- Needed: 50,000 a year, to close the underside of a small servo and hold its lead against a 20 N pull.
- Datum: centre of the underside, y lengthwise, z up.
- Middle case above, from z 1.8: outside 30×12, inside 28.3×10.3. Everything passes a 30.4×12.4 cut-out.
- Motor Ø12, flattened to 10 across the case's width, at y −7.55 ends at z 1.9; its rear boss, Ø4, reaches z 1.2 and its tabs z 1.1.
- Board 10×15 at y 6.4, underside z 2.4, must not drop.
- Flat lead of three Ø1.2 cores, 1.25 apart, leaves at the +y end, centred on z 1.8; the middle case takes its upper half.
- Four Ø1.2 screws at (±4.2, ±13.2) enter from below and clamp the whole case; heads Ø2.3×1, not to stand out.
- Inside a wing, 0–50 °C, damp air and dust.

Only 1.8 mm of height is available, and the motor's tabs take part of it. The cover is therefore a tray with a 0.9 mm floor, 0.2 mm clear of the tabs. It is moulded in PBT-GF30, stiff enough at that thickness.

Round each screw a Ø3.9 boss keeps the full height. The head sits in a recess 1.05 mm deep, just below the surface, with 0.75 mm of plastic under it. The two bosses at the motor's end also back its can, 0.1 mm away.

Two 14 mm lips and four short stubs enter the middle case with 0.05 mm of play a side. The long lips rise to z 2.25, so the board can drop by no more than 0.15 mm.

The lead lies in a half-round-edged notch 3.8 mm wide. A rib across it stands 0.2 mm into the cores and grips them when the screws are driven; the 20 N must be proved by test. The outline, 29.9 x 11.9 mm, stays inside the middle case's.

CAD program (CadQuery, mm):

```python
"""Bottom cover."""

import cadquery as cq

LENGTH = 30
WIDTH = 12
CORNER, EDGE = 1.0, 0.3
WALL = 0.85
ROOF = 0.9
COVER_SEAM = 1.8
SEAM_BREAK = 0.15
TOP_LENGTH, TOP_WIDTH = 29.9, 11.9
ROOM_LENGTH, ROOM_WIDTH, ROOM_CORNER, ROOT = LENGTH - 2 * WALL, WIDTH - 2 * WALL, 0.4, 0.25
FIT = 0.05
OUTPUT_Y = 4.5
SCREW_INSET = 1.8
SCREW_SEAT = 1.05
SCREW_HOLE = 1.4
SCREW_RECESS = 2.5
SCREWS = [(sx * (WIDTH / 2 - SCREW_INSET), sy * (LENGTH / 2 - SCREW_INSET)) for sx in (-1, 1) for sy in (-1, 1)]
COVER_BOSS_D = 3.9
LIP_T = 0.8
COVER_LIP, STUB_X, STUB_L, STUB_T = 14, 2.7, 1.0, 0.6
BOARD_Z = 2.4
BOARD_PLAY = 0.15
CORE_D = 1.2
CORE_PITCH = 1.25
NOTCH_W, PINCH = 2 * CORE_PITCH + CORE_D + 0.1, 0.2


def lead_notch(reach=LENGTH / 2 + 1):
    """The way of the flat lead, half in the cover and half in the middle case."""
    return (
        cq.Workplane("XZ", origin=(0, reach, COVER_SEAM))
        .slot2D(NOTCH_W, CORE_D)
        .extrude(reach - ROOM_LENGTH / 2 + 2 * LIP_T)
    )


def pinch_rib():
    """It lies across the cover's half of the notch and bites into the lead, so that no pull reaches the solder"""
    y = (LENGTH + ROOM_LENGTH) / 4 - SEAM_BREAK
    z = COVER_SEAM - CORE_D / 2 + PINCH - EDGE
    return cq.Workplane("YZ", origin=(-NOTCH_W / 2, y, z)).circle(EDGE).extrude(NOTCH_W)


lip_x, lip_y = ROOM_WIDTH / 2 - FIT - LIP_T / 2, ROOM_LENGTH / 2 - FIT - STUB_T / 2

cover = (
    cq.Workplane("XY")
    .box(TOP_WIDTH, TOP_LENGTH, COVER_SEAM, centered=(True, True, False))
    .edges("|Z")
    .fillet(CORNER)
    .faces("<Z")
    .edges()
    .fillet(EDGE)
    .faces(">Z")
    .edges()
    .chamfer(SEAM_BREAK)
)

# Tray, with the four screw bosses left standing; the two at the motor's end back its end cap
tray_outline = (
    cq.Sketch()
    .rect(2 * lip_x - LIP_T, 2 * lip_y - STUB_T)
    .push(SCREWS)
    .circle(COVER_BOSS_D / 2, mode="s")
    .reset()
    .clean()
)
tray = (
    cq.Workplane("XY", origin=(0, 0, ROOF))
    .placeSketch(tray_outline)
    .extrude(COVER_SEAM - ROOF)
    .edges("|Z")
    .fillet(ROOM_CORNER)
    .faces("<Z")
    .edges()
    .fillet(ROOT)
)

lip_height = BOARD_Z - BOARD_PLAY - COVER_SEAM
lips = (
    cq.Workplane("XY", origin=(0, 0, COVER_SEAM))
    .pushPoints([(-lip_x, OUTPUT_Y), (lip_x, OUTPUT_Y)])
    .rect(LIP_T, COVER_LIP)
    .extrude(lip_height)
    .rarray(2 * STUB_X, 2 * lip_y, 2, 2)
    .rect(STUB_L, STUB_T)
    .extrude(lip_height)
    .faces(">Z")
    .edges()
    .chamfer(SEAM_BREAK)
)

cover = cover.cut(tray).union(lips).cut(lead_notch()).union(pinch_rib())

result = (
    cover.faces("<Z")
    .workplane(origin=(0, 0, 0))
    .pushPoints(SCREWS)
    .cboreHole(SCREW_HOLE, SCREW_RECESS, SCREW_SEAT)
)
```
